Under a robot's forearm a corrugated cable conduit ends in a screwed fitting, and something must hold that fitting to the forearm's side. With the conduit's centre as datum, the forearm offers a flat seat above it, 52 mm wide and ending 68 mm up, with two M4 threads at x = ±12, y = 56 mm. The fitting has an M36 × 1.5 thread, 7 mm long, and its cables continue straight through. The swinging conduit pulls with up to 50 N in any direction. Coolant mist is present. Plan for 400 a year.

A flat tongue does the job: a 24 mm radius round the conduit, narrowing to 42 mm across at the screws. The M36 thread is cut straight into the plate, which saves a lock nut and leaves 6 mm of metal round it.

The plate is 5 mm thick, about three turns of thread. The worst pull is square to the plate, 56 mm from the screws: 50 × 56 = 2,800 Nmm. Across the two 4.5 mm holes 33 mm of width remain, and the stress is about 20 MPa, low for 6061-T6.

The outline is laser cut without tooling. Holes and thread follow on the mill, because the thread must stand square to the plate for the fitting to seat.

CAD program (CadQuery, mm):

```python
"""Conduit holder."""

import math
import cadquery as cq

CLEAR = {3: 3.4, 4: 4.5, 5: 5.5, 6: 6.6, 8: 9, 16: 18}


def polar(radius, angle, centre=(0, 0)):
    return (centre[0] + radius * math.cos(math.radians(angle)), centre[1] + radius * math.sin(math.radians(angle)))


GLAND_HOLE = 36
HOLDER_T = 5
HOLDER_R = 24
HOLDER_SCREWS = [(-12, 56), (12, 56)]
CORNER = (16, 60)
CORNER_R = 5

# direction square to the right flank, which touches the round end and the corner
flank = math.degrees(math.atan2(CORNER[1], CORNER[0]) - math.acos((HOLDER_R - CORNER_R) / math.hypot(*CORNER)))
x0, y0 = polar(HOLDER_R, flank)
x1, y1 = polar(CORNER_R, flank, CORNER)
xm, ym = polar(CORNER_R, (flank + 90) / 2, CORNER)
top = CORNER[1] + CORNER_R

holder = (
    cq.Workplane("XY")
    .moveTo(x0, y0)
    .lineTo(x1, y1)
    .threePointArc((xm, ym), (CORNER[0], top))
    .lineTo(-CORNER[0], top)
    .threePointArc((-xm, ym), (-x1, y1))
    .lineTo(-x0, y0)
    .threePointArc((0, -HOLDER_R), (x0, y0))
    .close()
    .extrude(HOLDER_T)
    .faces(">Z")
    .workplane(origin=(0, 0, 0))
    .hole(GLAND_HOLE)
    .faces(">Z")
    .workplane(origin=(0, 0, 0))
    .pushPoints(HOLDER_SCREWS)
    .hole(CLEAR[4])
)

result = holder
```
